A status lamp sits on a circuit board inside a window cleaning robot, and its light has to show on the outer face. This part brings it there.

- Datum: the hole's axis, z = 0 at the shell's outer face.
- The shell has a recess 5.3 mm across and 1.2 deep, then a hole 3.2 across that ends at z = −7.
- The lamp's board lies at z = −11.4. Come near the lamp without touching the board.
- Be visible from the side as well as from straight ahead.
- Water runs over the face and must not get in.
- No load but a wiping finger.
- Three in each robot: 180,000 a year.

Light has to cross 11.4 mm from board to face, so the lens is a solid light pipe in polycarbonate, 9 mm long below the face. It ends 2 mm past the hole and 2.4 mm above the board.

A 5 mm head fills the recess with 0.15 mm all round, and its shoulder sets the depth. The lens is bonded in, which also keeps water out. Above the face a dome 0.5 mm high spreads the light sideways.

The stem is 3.1 mm for its first 3 mm, a close fit that keeps it upright. Below that it tapers to 2.7 mm, so it finds the hole easily and leaves the mould freely. The mould parts under the head, which keeps the flash line off the visible dome.

The part in build123d (millimetres):

```python
"""Indicator lens."""

from functools import cache
from build123d import *

LENS_D = 5
LENS_HEAD, LENS_STEM, LENS_L = 1.2, 3.2, 9


@cache
def make_indicator_lens():
    """A light pipe; the rim of its dome is z = 0."""
    head, stem = LENS_D / 2, LENS_STEM / 2 - 0.05
    with BuildPart() as lens:
        with BuildSketch(Plane.XZ):
            with BuildLine():
                Polyline((head, 0), (head, -LENS_HEAD), (stem, -LENS_HEAD), (stem, -LENS_HEAD - 3), (stem - 0.2, -LENS_L), (0, -LENS_L), (0, 0.5))
                TangentArc((0, 0.5), (head, 0), tangent=(1, 0))
            make_face()
        revolve(axis=Axis.Z)
    return lens.part


result = make_indicator_lens()
```
